We need the housing for a welding cell's 24 V controls and their 230 V power supply. It hangs on the front of an 80 mm wide frame leg by four M6 threaded inserts. Datum is the leg's middle, 382 mm above the floor: the inserts are 18 mm to each side, at 140 mm below and 215 mm above.

The controls sit on a plate of 216 × 447 × 5 mm, which goes in from the front and shares those four screws; its middle is 45 mm left of the leg's. The tallest unit stands 110 mm off the plate. A flat cover with a foam gasket closes the front on four M5 screws.

From above come an M25 gland and an M40 gland, from the right four M25 glands. The housing needs its own M5 earth stud. Grinding dust and fume; the table starts at 735 mm, and the floor is swept beneath. 24 a year.

Dust and a modest load call for a closed sheet box: 1.5 mm DC01, laser cut, folded, its corners welded shut, then powder coated. At 24 a year folding needs no tool of its own.

The box is 240 mm wide, 525 high and 148 deep. The plate and the tallest unit take about 115 mm from the inside of the back, which leaves some 30 mm for wires. Lips of 37 mm at top and bottom carry M5 clinch nuts for the cover and give the gasket a seat; 451 mm stays open between them, so the 447 mm plate passes.

The four back holes lie right of the middle, because the leg does. The glands' holes are 62 mm from the back: two in the top, and four down the right side, 60 mm apart, so each nut can be turned. The earth stud has its hole in the left wall, away from the cables. That hole is 5.04 mm, the middle of the 5.0 to 5.08 mm that a clinch stud M5 takes: the stud's thread can measure 4.98 mm, so a hole of 4.95 mm would be up to 0.03 mm too tight. The stud is pressed in before the powder coat, and its thread and the steel round it inside, 15 mm across, are masked: with 230 V in the box, the earth lug must lie on bare metal. The box hangs from 119 to 645 mm, clear of broom and table.

The model, in FreeCAD:

```python
"""Lower box. The origin is the middle of the back's outer face, 45 mm left of the leg's middle and 382 mm above the floor; x points right, y up and z to the front."""

import FreeCAD as App
import Part
from FreeCAD import Vector

TUBE = (80, 40)
FRAME_OUT = 1010
THIN = 1.52
LOWER_BOX, LOWER_GRID, LOWER_AT = (240, 525, 148), (180, 479), (925, 382)
BOX_LIP, BOX_SCREWS, GLAND_Z = 36, [(x, y) for x in (-18, 18) for y in (-140, 215)], 62
GLANDS = {"Gland": 25, "Cord gland": 25, "Conduit gland": 40}  # threads
TOP_ENTRIES, SIDE_ENTRIES = (-55, 55), {"booth": -210, "mains": -150, "upper box": -90, "controller": -30}  # of the lower box
EARTH_BOX = (-150, 100)
STUD_HOLE = 5.04  # clinch stud M5: 5.0 to 5.08
CLEAR = {6: 6.6}
X, Y, Z = Vector(1, 0, 0), Vector(0, 1, 0), Vector(0, 0, 1)


def grid(w, h):
    return [(i * w / 2, j * h / 2) for i in (-1, 1) for j in (-1, 1)]


def block(x0, x1, y0, y1, z0, z1):
    return Part.makeBox(x1 - x0, y1 - y0, z1 - z0, Vector(x0, y0, z0))


def hole(at, out, d):
    """A hole through the sheet; out points out of the metal."""
    return Part.makeCylinder(d / 2, THIN, at, out * -1)


def around(at, spots):
    return [(at[0] + x, at[1] + y) for x, y in spots]


LEG_X = FRAME_OUT - TUBE[0] / 2


def tray(w, h, depth, lip):
    """A box with a lip at top and bottom."""
    x, y, z, corner = (w - THIN) / 2, (h - THIN) / 2, THIN / 2, 2 * THIN + 0.5
    long, wide = h / 2 - corner, w / 2 - corner

    def round_back(solid, radius):
        return solid.makeFillet(radius, [e for e in solid.Edges if e.BoundBox.YLength > 1 and e.CenterOfMass.z < depth / 2])

    def round_ends(solid, radius):
        return solid.makeFillet(radius, [e for e in solid.Edges if e.BoundBox.XLength > 1])

    # back and side walls
    sides = round_back(block(-w / 2, w / 2, -long, long, 0, depth), 2 * THIN)
    sides = sides.cut(round_back(block(THIN - w / 2, w / 2 - THIN, -long, long, THIN, depth), THIN))

    # back, top and bottom walls with their lips
    ends = round_ends(block(-wide, wide, -h / 2, h / 2, 0, depth), 2 * THIN)
    ends = ends.cut(round_ends(block(-wide, wide, THIN - h / 2, h / 2 - THIN, THIN, depth - THIN), THIN))
    ends = ends.cut(block(-wide, wide, lip - y, y - lip, depth - 2 * THIN, depth))

    walls = []
    for k in (-1, 1):  # the walls meet corner to corner and are welded shut; the beads are left off
        walls.append(block(k * x - z, k * x + z, THIN - y, y - THIN, corner, depth - corner))
        walls.append(block(THIN - x, x - THIN, k * y - z, k * y + z, corner, depth - corner))
    return sides.multiFuse([ends] + walls).removeSplitter()


W, H, DEPTH = LOWER_BOX
LOWER_SCREWS = around((LEG_X - LOWER_AT[0], 0), BOX_SCREWS)

holes = [hole(Vector(x, y, DEPTH), Z, 6.4) for x, y in grid(*LOWER_GRID)]
holes += [hole(Vector(x, y, THIN), Z, CLEAR[6]) for x, y in LOWER_SCREWS]
holes.append(hole(Vector(-W / 2, *EARTH_BOX), X * -1, STUD_HOLE))
for x, piece in zip(TOP_ENTRIES, ("Gland", "Conduit gland")):
    holes.append(hole(Vector(x, H / 2, GLAND_Z), Y, GLANDS[piece] + 0.5))
for name, y in SIDE_ENTRIES.items():
    piece = "Gland" if name == "upper box" else "Cord gland"
    holes.append(hole(Vector(W / 2, y, GLAND_Z), X, GLANDS[piece] + 0.5))

box = tray(W, H, DEPTH, BOX_LIP).cut(holes)

result = box
Part.show(result)
```
